Sliding pallets drag on a cart's plastic runways, and this part holds each runway at its middle against up to 3.2 kN along its length, while leaving both halves free to grow with temperature. The runway is an HDPE bar 50 mm wide and 35 mm high on a steel tube 100 mm wide, whose top is flat over 76 mm; a groove may be cut across its underside to suit, if at least 20 mm of plastic stays above. It works indoors, and 60 are needed a year.

A steel block across the tube, sitting in a groove of the runway, takes the drag at one place only, so both halves can grow away from it.

The plastic sets the height. At 12 high the key bears on 50 x 12 = 600 mm², so 3.2 kN gives 5.3 MPa, and with 0.5 of clearance 22.5 of plastic stays above. At 70 long it sticks out 10 on each side of the runway and still lies on the tube's flat top. There its ends are welded, out of the groove's way.

Bright flat bar, 30 x 12, is true enough for a close groove as it comes. S235 welds easily, and one saw cut finishes the part.

CAD program (CadQuery, mm):

```python
"""Runway key."""

import cadquery as cq

RUNWAY_KEY = (70, 30, 12)

result = cq.Workplane("XY").box(*RUNWAY_KEY)
```
